In a servo's gear train, this wheel is driven by a 10-tooth pinion (module 0.3, 20 degrees, shift +0.42) at 7.2 mm centres and turns 3.8 times slower, at up to 1,750 rpm, with 36 mN m at stall. Taking z = 0 as its top, where the next pinion's teeth rest and a 2.025 mm spigot enters to z -1.65, the driving pinion spans z -4.45 to -2.95, above another wheel that ends at z -4.45. On its own axis stands a fixed tower, 6.6 mm across up to z -2.9 and 3.2 mm up to z -1.7, and beside it, 7.2 mm away, a 5.4 mm pinion turns above z -2.75. Grease lubricates it; 200,000 a year.

The driving teeth lie lower than the tower's top, so a flat disc cannot reach them. The wheel becomes a dome that hangs over the tower, with its 38 teeth on the brim.

The dome is 8.4 mm outside and 7.2 mm inside. That leaves a 0.6 mm wall, 0.3 mm of room round the tower and 0.28 mm to the pinion beside it. The crown is 1.5 mm thick, bored 2.0 mm for a press fit on the spigot. The brim is 1.0 mm thick and clears the wheel below by 0.4 mm.

The tooth force is 36 mN m / 5.7 mm = 6.3 N, or about 70 MPa at the roots, which brass C360 bears. The dome is turned in two holdings, and its teeth are hobbed after that. A shift of -0.42 matches the pinion's and keeps the centres. The teeth are thinned by 0.04 mm, so that the mesh does not bind.

The model, in CadQuery:

```python
"""Wheel 2. A dome that covers the tower, with the teeth on its brim."""

import math
import cadquery as cq

FAST_STAGE = (0.3, 10, 38, 0.42, 20)
LAST_STAGE = (0.4, 11, 30, 0.3, 25)  # coarse, stout teeth for the brass output wheel
STAGES = [FAST_STAGE] * 3 + [LAST_STAGE]
BACKLASH = (0.055, 0.04, 0.03, 0.025)  # taken off the wheels' teeth: most in the fast stages, which must not run tight on moulded centres; with the play on the pins it is under 1 degree at the output
WHEELS = [(m, z2, -shift, thinning, angle) for (m, _, z2, shift, angle), thinning in zip(STAGES, BACKLASH)]
EDGE = 0.1
SPIGOT_2_D = 2.0
WHEEL_2_T = 1.0
DOME_H, DOME_D, DOME_BORE, DOME_CROWN, DOME_EDGE = 4.05, 8.4, 7.2, 1.5, 0.5


def level(z):
    return cq.Workplane("XY", origin=(0, 0, z))


def tip_d(module, teeth, shift, *_):
    return module * (teeth + 2 + 2 * shift)


def toothed(plane, module, teeth, shift, thinning, pressure_angle):
    """The outline of an involute spur gear, 2.25 modules deep, with a tooth on +x."""
    alpha = math.radians(pressure_angle)
    tip = tip_d(module, teeth, shift) / 2
    root, base = tip - 2.25 * module, module * teeth / 2 * math.cos(alpha)
    involute = lambda a: math.tan(a) - a
    half = lambda r: (math.pi / 2 + 2 * shift * math.tan(alpha) - thinning / module) / teeth + involute(alpha) - involute(math.acos(min(base / r, 1)))
    polar = lambda r, a: (r * math.cos(a), r * math.sin(a))
    start = max(root, base) if base - root > 0.02 else root
    flank = [start + share * (tip - start) for share in (0, 0.12, 0.35, 0.65, 1)]
    outline = plane.moveTo(*polar(root, -half(root)))
    for k in range(teeth):
        a, pitch = 2 * math.pi * k / teeth, 2 * math.pi / teeth
        if start > root:
            outline = outline.lineTo(*polar(start, a - half(start)))
        outline = (
            outline.spline([polar(r, a - half(r)) for r in flank[1:]], includeCurrent=True)
            .threePointArc(polar(tip, a), polar(tip, a + half(tip)))
            .spline([polar(r, a + half(r)) for r in reversed(flank[:-1])], includeCurrent=True)
        )
        if start > root:
            outline = outline.lineTo(*polar(root, a + half(root)))
        outline = outline.threePointArc(polar(root, a + pitch / 2), polar(root, a + pitch - half(root)))
    return outline.close()


dome = level(-DOME_H).circle(DOME_D / 2).extrude(DOME_H).faces(">Z").edges().chamfer(DOME_EDGE)
brim = toothed(level(-DOME_H), *WHEELS[1]).extrude(WHEEL_2_T)
bore = level(-DOME_CROWN).circle(DOME_BORE / 2).extrude(-DOME_H)

result = (
    dome.union(brim)
    .cut(bore)
    .faces(">Z")
    .workplane(origin=(0, 0, 0))
    .cskHole(SPIGOT_2_D, SPIGOT_2_D + 2 * EDGE, 90)
)
```
